This arm carries one front motor of a four-rotor drone. Datum: the motor's axis, x toward the body, y toward the tail.

- Motor on top: four M3 screws on a 19 mm circle, at 45° to x, and an 8 mm opening for the shaft's screw. Its open spinning bell is 36 mm across and should be shielded from below and from knocks at the outer end.
- Body: two flat plates grip the arm from x = 107 mm inward, with room to x = 150 mm. Nut shanks of 4.2 mm enter from above at (114, 3) and (136, −3).
- Wire cover on top, 17 mm wide, from x = 22 to 98 mm: pegs and screws of 2.2 mm at (32, ±6.2) and (80, ±6.2).
- Thrust: 25 N upward at the motor. The end should rise by no more than 2 mm.
- One shape for left and right.
- Outdoor use; carbon fibre can't be cut.
- 4,000 a year.

Stiffness decides this arm. Phenolic laminate is light and routs cleanly from sheet, but its modulus is only about 7 GPa. A section of 20 × 8 mm lets the end rise 25 × 107³ / (3 × 7,000 × 853) = 1.7 mm. Stress is low: 17 MPa at the outer root hole, where 15.6 mm of width is left.

The root holes are 4.4 mm, so the nut shanks locate the arm before the screws are tightened. The arm runs to 144 mm, which leaves 8 mm beyond the inner hole's centre.

Round the motor the arm widens to a 38 mm disc, 1 mm beyond the bell all round. A rounded tip reaches 30 mm past the axis and meets an obstacle 12 mm before the bell does. It has a slot of 6 × 5 mm, from 19.5 to 25.5 mm past the axis, so it starts 1.5 mm beyond the bell. A slot 9 mm long with the same outer end would start 16.5 mm from the axis and leave 1.5 mm of the bell's rim open from below. Radii of 18 mm lead the disc into the straight part without a notch.

All holes go straight through, so the arm turned over fits the other side.

The model, in build123d:

```python
"""Front arm."""

import math
from build123d import *

FRONT, REAR = ENDS = (-1, 1)
ARM_T = 8
M3_HOLE = 3.2
PILOT_HOLE = 4.4
ARM_W, ARM_L, ARM_PAD_R, ARM_NECK_R, ARM_END_R = 20, 144, 19, 18, 4
TIP_AT, TIP_R, TIP_SLOT_AT, TIP_SLOT_L, TIP_SLOT_W = 23, 7, 22.5, 6, 5  # alike on all arms; the slot starts beyond the motor's bell
ROOT_HOLES = {FRONT: [(114, 3), (136, -3)], REAR: [(115, 0), (136, 0)]}
MOTOR_PCD, SHAFT_OPENING = 19, 8  # motor foot: 4 x M3 on a 19 mm circle
PEG_HOLE = 2.4
COVER_PEGS = {FRONT: [(32, -6.2), (80, 6.2)], REAR: [(70, -7.2), (70, 7.2)]}
COVER_SCREWS = {FRONT: [(along, -back) for along, back in COVER_PEGS[FRONT]], REAR: []}  # one at each end, from below


def polar(radius, angle):
    return radius * math.cos(math.radians(angle)), radius * math.sin(math.radians(angle))


MOTOR_HOLES = [polar(MOTOR_PCD / 2, 45 + 90 * k) for k in range(4)]
end = FRONT
holes = []

flank = math.degrees(math.acos((ARM_PAD_R - TIP_R) / TIP_AT))
tip = Vector(-TIP_AT, 0)
with BuildPart() as part:
    with BuildSketch() as plan:
        Circle(ARM_PAD_R)
        with Locations(tip):
            Circle(TIP_R)
        Polygon(polar(ARM_PAD_R, 180 - flank), tip + polar(TIP_R, 180 - flank), tip + polar(TIP_R, 180 + flank), polar(ARM_PAD_R, 180 + flank), align=None)
        Rectangle(ARM_L, ARM_W, align=(Align.MIN, Align.CENTER))
        fillet(plan.vertices().group_by(Axis.X)[-1], ARM_END_R)
        fillet([v for v in plan.vertices() if abs(abs(v.Y) - ARM_W / 2) < 0.01 and 0 < v.X < ARM_PAD_R], ARM_NECK_R)
        with Locations((-TIP_SLOT_AT, 0)):
            SlotOverall(TIP_SLOT_L, TIP_SLOT_W, mode=Mode.SUBTRACT)
    extrude(amount=ARM_T)
    Hole(SHAFT_OPENING / 2)
    with Locations(*MOTOR_HOLES, *holes):
        Hole(M3_HOLE / 2)
    with Locations(*ROOT_HOLES[end]):
        Hole(PILOT_HOLE / 2)
    with Locations(*COVER_PEGS[end], *COVER_SCREWS[end]):
        Hole(PEG_HOLE / 2)

result = part.part
```
